A drone's fin stands on a faired stub on the rear body and carries the rudder behind it.

Datum: rudder hinge axis at the stub's top face; forward and up.
- At the stub the outline is 19 thick, with its nose at 180 and the trailing edge line at -48.
- At 171 up, a cap is glued on: nose at 92, trailing edge at -48, 14.3 thick.
- A 4 mm carbon rod stands at 50 forward and passes through into the cap.
- A tongue on the stub is centred at 28: 5 thick, 33.2 wide, narrowing to 8 at 10.5 up. Its M3 thread is 5.5 up and faces left.
- A servo's top, 23 x 11.5, stands 4 out of the stub, centred at 85.5, with lugs 32 long. Its shaft is at 80. The arm, 10.2 up, points 15 to the left and swings ±35°.
- The rudder's nose radius is about 5.
- Side load 7 N. Removable with one screw, once the pushrod is freed. 50 a year.

The stub's nose lies far ahead of the line that suits the upper fin. I let the leading edge run out in a curve: 20 forward at the foot, fading to nothing 125 up. Only the front 40% of the section changes, so hinge and tongue stay where they are. The hollow inside stays straight and the curve is left solid, which stiffens the foot.

Above that it is a 0.6 shell of foamed PLA. The rod takes the bending: 7 N at 80 up is 0.56 N m, or 89 MPa in a 4 mm rod. A web and a sleeve tie the shell to it.

The foot is open for the servo's top, with a notch on the left for the arm. A solid block grips the tongue and seats the single screw.

The rear cove clears the rudder by 0.8. It prints on its foot, the widest face.

The part in CadQuery (millimetres):

```python
"""Fin. x forward from 50 behind the hinge axis, y up from the stub's top face, z to the right."""

from math import copysign, cos, pi, radians, sqrt, tan
import cadquery as cq

SKIN = 0.6
RIB = 0.9
LIP = 1.8  # land round the fin's ends; the cap is glued to the upper one
PLAY = 0.3  # on diameter, round carbon that slides in
EDGE = 1.0  # thickness of trailing edges
FIN_SPAN = 171
FIN_ROOT, FIN_END = (210, 208, 0.09), (142, 140, 0.10)
FILLET_REACH = 0.4  # share of the chord over which a root fillet runs out
FIN_FILLET = [(0, 20), (15, 9), (32, 3.5), (55, 1), (85, 0.2), (125, 0), (FIN_SPAN, 0)]
ROD_D = 4
FIN_HINGE_X = 50
COVE_GAP = 0.8
ARM_L = 15
LINK_L = 80
TAIL_SPAR_AHEAD, TAIL_TONGUE_AHEAD = 50, 28  # of the hinge
NOTCH = [(-10.5, -1), (10.5, -1), (10.5, 12.5), (0, 25), (-10.5, 12.5)]  # for a tail servo's arm
TONGUE, TONGUE_T, TONGUE_PLAY, LOCK_Y, LOCK_SEAT = [(-16.6, 0), (16.6, 0), (4, 10.5), (-4, 10.5)], 5, 0.2, 5.5, 5.5
M3_CLEAR = 3.4
HEAD_ROOM = 6.2
FOIL_STEPS = 16
CHORDWISE = [(1 - cos(0.93 * pi * k / FOIL_STEPS)) / (1 - cos(0.93 * pi)) for k in range(-FOIL_STEPS, FOIL_STEPS + 1)]


def aerofoil(nose, chord, camber, thickness, incidence):
    """Points of a NACA four-digit section with its camber at 40%: from the trailing edge over the top and back along the underside."""
    points = []
    for k, s in enumerate(CHORDWISE):
        half = 5 * thickness * chord * (0.2969 * sqrt(s) - 0.126 * s - 0.3516 * s**2 + 0.2843 * s**3 - 0.1036 * s**4) + EDGE / 2 * s
        middle = camber * chord * (1 - ((s - 0.4) / (0.4 if s < 0.4 else 0.6)) ** 2)
        points.append(cq.Vector(*nose) + cq.Vector(-s * chord, 0, middle + copysign(half, FOIL_STEPS - k) - s * chord * tan(radians(incidence))))
    return points


def stabiliser(root, end, span):
    return tuple(aerofoil((x, y, 0), chord, 0, thickness, 0) for (x, chord, thickness), y in ((root, 0), (end, span)))


FIN = stabiliser(FIN_ROOT, FIN_END, FIN_SPAN)


def section(panel, y):
    root, tip = panel
    return [a + (b - a) * ((y - root[0].y) / (tip[0].y - root[0].y)) for a, b in zip(root, tip)]


def inside(points, inset):
    """The section within a wall. It ends short of the trailing edge."""
    moved = []
    for k in range(1, len(points) - 1):
        along = (points[k + 1] - points[k - 1]).normalized()
        room = 0.35 * abs(points[k].z - points[-1 - k].z)
        moved.append(points[k] + cq.Vector(along.z * inset, 0, -copysign(min(abs(along.x) * inset, room), along.x)))
    return moved


def foil_spline(points):
    return cq.Edge.makeSpline(points, parameters=[float(k) for k in range(len(points))])


def outline(points):
    return cq.Wire.assembleEdges([foil_spline(points), cq.Edge.makeLine(points[-1], points[0])])


def straight(panel, stations):
    """A ruled length of a panel through stations (y, inset)."""
    wires = [outline(inside(section(panel, y), inset)) for y, inset in stations]
    return cq.Workplane(obj=cq.Solid.makeLoft(wires, True))


def fin_skin():
    wires = []
    for y, nose in FIN_FILLET:
        points = [
            p + cq.Vector(nose * max(1 - s / FILLET_REACH, 0) ** 2, 0, 0)
            for p, s in zip(section(FIN, y), CHORDWISE)
        ]
        wires.append(outline(points))
    return cq.Workplane(obj=cq.Solid.makeLoft(wires))


def half_height(panel, x, y):
    """Height of a symmetrical panel's top above its middle at a place."""
    curve = foil_spline(section(panel, y))
    tail, nose = 0.0, 0.5
    for _ in range(24):
        middle = (nose + tail) / 2
        point = curve.positionAt(middle)
        if point.x > x:
            nose = middle
        else:
            tail = middle
    return point.z


NOSE_ROOT, NOSE_END = (half_height(FIN, FIN_HINGE_X, y) for y in (0, FIN_SPAN))


def cove(y0, y1, grow=0.0):
    """The room that the surface swings in."""
    wires = []
    for y in (y0, y1):
        radius = NOSE_ROOT + (NOSE_END - NOSE_ROOT) * y / FIN_SPAN
        reach = radius + COVE_GAP + grow
        high = radius - SKIN - 2 * grow
        lip = sqrt(reach**2 - high**2)
        wires.append(
            cq.Workplane("XZ", origin=(FIN_HINGE_X, y, 0))
            .moveTo(lip, high)
            .lineTo(lip, high + 20)
            .lineTo(lip - 95, high + 20)
            .lineTo(lip - 95, -high - 25)
            .lineTo(lip, -high - 25)
            .lineTo(lip, -high)
            .threePointArc((reach, 0), (lip, high))
            .close()
            .val()
        )
    return cq.Workplane(obj=cq.Solid.makeLoft(wires, True))


def panel_room(panel, y0, y1):
    """The room in a length of wing or stabiliser, with a land at each end."""
    return straight(panel, [(y0 - 1, LIP), (y0 + RIB, LIP), (y0 + RIB + LIP, SKIN), (y1 - RIB - LIP, SKIN), (y1 - RIB, LIP), (y1 + 1, LIP)])


def spar(d):
    return (
        cq.Workplane("XZ", origin=(FIN_HINGE_X + TAIL_SPAR_AHEAD, -2, 0))
        .circle(d / 2)
        .extrude(-(FIN_SPAN + 4))
    )


def web(x, y0, y1, wall=SKIN):
    return cq.Workplane("XY").box(wall, y1 - y0 + 4, 300).translate((x, (y0 + y1) / 2, 100))


def tongue_socket():
    """The slot for a tongue, with the counterbore for its screw."""
    slot = (
        cq.Workplane("XY")
        .polyline(TONGUE)
        .close()
        .offset2D(PLAY, "intersection")
        .extrude(TONGUE_T / 2 + TONGUE_PLAY, both=True)
    )
    seat = cq.Workplane("XY", origin=(0, LOCK_Y, -LOCK_SEAT))
    screw = seat.circle(M3_CLEAR / 2).extrude(LOCK_SEAT + TONGUE_T / 2 + 1.2)
    head = cq.Workplane("XY", origin=(0, LOCK_Y, -20)).circle(HEAD_ROOM / 2).extrude(20 - LOCK_SEAT)
    return slot.union(screw).union(head)


def tongue_block(high):
    return (
        cq.Workplane("XY")
        .polyline([(-19.5, -2), (19.5, -2), (19.5, 1), (6, 12.6), (6, high), (-6, high), (-6, 12.6), (-19.5, 1)])
        .close()
        .extrude(30, both=True)
    )


span = FIN_SPAN
x = FIN_HINGE_X

room = (
    panel_room(FIN, 0, span)
    .cut(web(x + TAIL_SPAR_AHEAD, 0, span))
    .cut(spar(ROD_D + PLAY + 2 * SKIN))
    .cut(cove(-2, span + 2, SKIN))
    .cut(tongue_block(13.2).translate((x + TAIL_TONGUE_AHEAD, 0, 0)))
)
notch = cq.Workplane("XY", origin=(x + LINK_L, 0, 0)).polyline(NOTCH).close().extrude(-ARM_L)

result = (
    fin_skin()
    .cut(room)
    .cut(cove(-2, span + 2))
    .cut(spar(ROD_D + PLAY))
    .cut(tongue_socket().translate((x + TAIL_TONGUE_AHEAD, 0, 0)))
    .cut(notch)
)
```
